A robot vacuum's removable bin stands on an ABS water tank, under a lid. Origin: floor under the robot's centre; x sideways, y rearward, z up. The lid has a symmetrical outline with half-corners (36.3, 32), (47.2, 94), (101, 94), (101, 104), (47.6, 140). The tank's rim is at z 30.5, 0.5 mm inside that outline, with a 2 mm wall; the lid's underside is at 59.5. Openings: inlet in front, x ±24, z 36 to 52; fan on the −x side, y 42 to 82, z 45 to 56; dock ports in both rear slopes, x 67 to 92, z 37 to 52. Before the fan opening stand a filter 68 × 25 × 24 mm, a 3 mm foam and a 2 mm frame. The tank is filled through (22, 122) with an 11 mm plug. Hold 210 ml of visible dust at 3 kPa suction; 30,000 a year.

Clear ABS shows the dust and welds to a tank of the same plastic. The bin is moulded as an open tub with 2 mm walls, 1 degree of draft from the rim and 1 mm inside corners, which also wipe clean. Slides form the inlet, the fan opening and the two ports. Inside there are 27 mm of height; after the filters and the clean space behind them, about 220 ml remain. The filters slide down between two upright channels that run on to the wall, so once the lid closes the gap above them, air can reach the fan only through the filters. They stand parallel to the sloping side wall, with 7 mm behind them for the air to spread. A tube with an 11 mm bore carries the filling hole through the dust space. Under the floor a low rib, set in from the edge, locates the bin in the tank for ultrasonic welding.

The model, in CadQuery:

```python
"""Dust bin."""

import math
import cadquery as cq

DRAFT = 1.0
DEEP_DRAFT = 0.6
WALL, THIN_WALL = 2.0, 1.8
CORNER_R, THIN_CORNER_R = WALL / 2, THIN_WALL / 2  # inside corners
THROAT_HALF = 24.0
THROAT_Z = (36.0, 52.0)
CONTAINER = [(36.3, 32.0), (47.2, 94.0), (101.0, 94.0), (101.0, 104.0), (47.6, 140.0)]  # half of the rim
BIN_Z = 30.5
BIN_TOP = 59.5
PORT_X, PORT_HALF, PORT_Z = 79.5, 12.5, (37.0, 52.0)
FILL = (22.0, 122.0)
FILTER_AT = (-41.6, 62.0)
FILTER_TURN = 10.0
FILTER_SPAN = (-15.0, 53.0)
FILTER_H = 25.0
FILTER_STACK = (9.0, 33.0, 36.0, 38.0)
OUTLET_HALF, OUTLET_Z = 20.0, (45.0, 56.0)
BIN_FLOOR = BIN_Z + WALL


def block(x, y, z):
    """A box between the given limits."""
    return (
        cq.Workplane("XY")
        .box(x[1] - x[0], y[1] - y[0], z[1] - z[0], centered=False)
        .translate((x[0], y[0], z[0]))
    )


def container_outline(inset=0):
    points = CONTAINER + [(-x, y) for x, y in CONTAINER[::-1]]
    wire = cq.Wire.makePolygon([cq.Vector(x, y, 0) for x, y in points], close=True)
    wire = wire.fillet2D(5, wire.Vertices())
    outline = cq.Workplane("XY").newObject([wire]).toPending()
    return outline.offset2D(-inset) if inset else outline


def from_top(body):
    """Hangs a body that rises from z = 0 down from the rim."""
    return body.mirror("XY").translate((0, 0, BIN_TOP))


def at_filter(body, z=0):
    """+x points into the bin."""
    return body.rotate((0, 0, 0), (0, 0, 1), FILTER_TURN).translate((*FILTER_AT, z))


def drafted(points, height, draft):
    """A sharp-cornered boss from z = -1, true to its counterclockwise outline at z = 0."""
    corners = [cq.Vector(x, y, 0) for x, y in points]
    count = len(corners)
    up = cq.Vector(0, 0, 1)
    normals = [up.cross((corners[(i + 1) % count] - corners[i]).normalized()) for i in range(count)]

    def section(z):
        inset = z * math.tan(math.radians(draft))
        return [
            corners[i] + (normals[i - 1] + normals[i]) * (inset / (1 + normals[i - 1].dot(normals[i]))) + up * z
            for i in range(count)
        ]

    low, high = section(-1), section(height)
    sides = [[low[i - 1], low[i], high[i], high[i - 1]] for i in range(count)]
    faces = [cq.Face.makeFromWires(cq.Wire.makePolygon(loop, close=True)) for loop in [low, high, *sides]]
    return cq.Workplane(obj=cq.Solid.makeSolid(cq.Shell.makeShell(faces)))


def rooted(boss, root):
    """A boss on z = 0, with a fillet at its root."""
    sunk = root / 50  # the fillet runs out just under the face that carries it
    floor = block((-500, 500), (-500, 500), (-2 - sunk, -sunk))
    return (
        boss.union(floor)
        .edges()
        .filter(lambda edge: abs(edge.Center().z + sunk) < 1e-4 and edge.Length() < 999)
        .fillet(root)
        .cut(floor)
    )


(first, *_, last), (near, far) = FILTER_STACK, FILTER_SPAN


def channel(y, way):
    """Round one end of the filters, from the seat of the H13 filter to the lip over the mesh."""
    steps = [(first - 1.7, -0.1), (first - 1.7, -2), (first + 0.1, -2), (first + 0.1, -0.1), (last - 0.1, -0.1), (last - 0.1, -3), (last + 1.8, -3), (last + 1.8, 1.8), (first, 1.8)]
    return [(x, y + way * step) for x, step in steps]


body = from_top(container_outline().extrude(BIN_TOP - BIN_Z, taper=DRAFT))
cavity = container_outline(WALL).extrude(BIN_TOP - BIN_FLOOR, taper=DRAFT).faces(">Z").edges().fillet(CORNER_R)
body = body.cut(from_top(cavity))

# sets it on the tank for welding
rib = container_outline(2.65).extrude(1.2).cut(container_outline(3.8).extrude(1.2))
body = body.union(rib.translate((0, 0, BIN_Z - 1.2)))

# The filters slide down between two channels, whose walls close the clean room behind them
near_channel = [*channel(near, -1), (1, -OUTLET_HALF - 4.8), (1, -OUTLET_HALF - 2.4)][::-1]
far_channel = [*channel(far, 1)[:-1], (1, far + 1.8), (1, OUTLET_HALF + 4), (2.8, OUTLET_HALF + 4), (2.8, far - 0.1)]
for points in (near_channel, far_channel):
    wall = rooted(drafted(points, FILTER_H - 0.1, DEEP_DRAFT), THIN_CORNER_R)
    body = body.union(at_filter(wall, BIN_FLOOR))

# the filters stand on the floor
seat = block((first + 0.07, last - 0.07), (near + 0.2, far - 0.2), (BIN_FLOOR, BIN_FLOOR + 3)).edges("|X").fillet(1)
body = body.cut(at_filter(seat))

# Filling hole in its boss
boss = (
    cq.Workplane("XY", origin=(0, 0, -1))
    .circle(15.4 / 2 + math.tan(math.radians(DEEP_DRAFT)))
    .extrude(BIN_TOP - BIN_FLOOR + 1, taper=DEEP_DRAFT)
)
body = body.union(rooted(boss, CORNER_R).translate((*FILL, BIN_FLOOR)))
fill_hole = cq.Workplane("XY").circle(11 / 2).extrude(BIN_TOP - BIN_Z, taper=DEEP_DRAFT)
body = body.cut(from_top(fill_hole).translate((*FILL, 0)))

# Windows
throat = block((-THROAT_HALF, THROAT_HALF), (-40, CONTAINER[0][1] + 4), THROAT_Z).edges("|Y").fillet(4)
outlet = (
    block((-200, -30), (FILTER_AT[1] - OUTLET_HALF, FILTER_AT[1] + OUTLET_HALF), OUTLET_Z)
    .edges("|X")
    .fillet(3)
    .cut(at_filter(block((3.5, 40), (-40, 40), (0, 80))))
)
port = block((PORT_X - PORT_HALF, PORT_X + PORT_HALF), (100, 200), PORT_Z).edges("|Y").fillet(4)

result = body.cut(throat).cut(outlet).cut(port).cut(port.mirror("YZ"))
```
